Four terminals link the coils of a small motor to its flex tail, so the yearly need is 2,000,000. Distances are from the motor axis outward. The terminal is moulded into a resin block whose outer face is at 4.7 mm, but at 4.55 mm round each terminal, where a groove leads the coil end to its foot; steel inside the block ends at 3.3 mm and must not be touched. Neighbouring terminals are 1.1 mm apart along the block and staggered by 0.5 mm across it. A coil end of 0.063 mm wire is wrapped on the terminal between 5.3 and 5.9 mm and dipped in solder, which makes it 0.5 mm across. The tail's 0.6 mm plated hole is then pushed over it and soldered. It carries 0.24 A. Winding and fitting the tail both tug at it, and it must not pull out of the resin.

The wrapped wire has to pass a 0.6 mm hole, so the terminal itself is 0.3 mm wire. At 0.24 A that is ample copper alloy. Phosphor bronze is stiff enough not to bend under the winder's pull, and a tin coat makes it take solder at once.

It runs from 3.5 to 6.0 mm, 2.5 mm in all. The inner end stays 0.2 mm clear of the steel and has 1.05 mm in the resin, up to the bottom of the groove. A smooth pin could slide out of that, so the end is upset to a head 0.45 mm across and 0.15 mm long, which the resin closes over. The outer end reaches 0.1 mm past the wrap and has a 0.05 mm chamfer to find the tail's hole.

Heading from wire wastes nothing, which counts at two million a year.

CAD program (FreeCAD, mm):

```python
"""Terminal pin. z = 0 is its inner end, 3.5 mm from the motor axis, and z points outward."""

import FreeCAD as App
import Part
from FreeCAD import Vector

PIN_D, PIN_FROM, PIN_TO = 0.3, 3.5, 6
PIN_POINT = 0.05
ANCHOR_D, ANCHOR_H = 0.45, 0.15  # the head that holds a pin in the block

length = PIN_TO - PIN_FROM
shank = Part.makeCylinder(PIN_D / 2, length - PIN_POINT)
point = Part.makeCone(PIN_D / 2, PIN_D / 2 - PIN_POINT, PIN_POINT, Vector(0, 0, length - PIN_POINT))
anchor = Part.makeCylinder(ANCHOR_D / 2, ANCHOR_H)

result = shank.multiFuse([point, anchor]).removeSplitter()
Part.show(result)
```
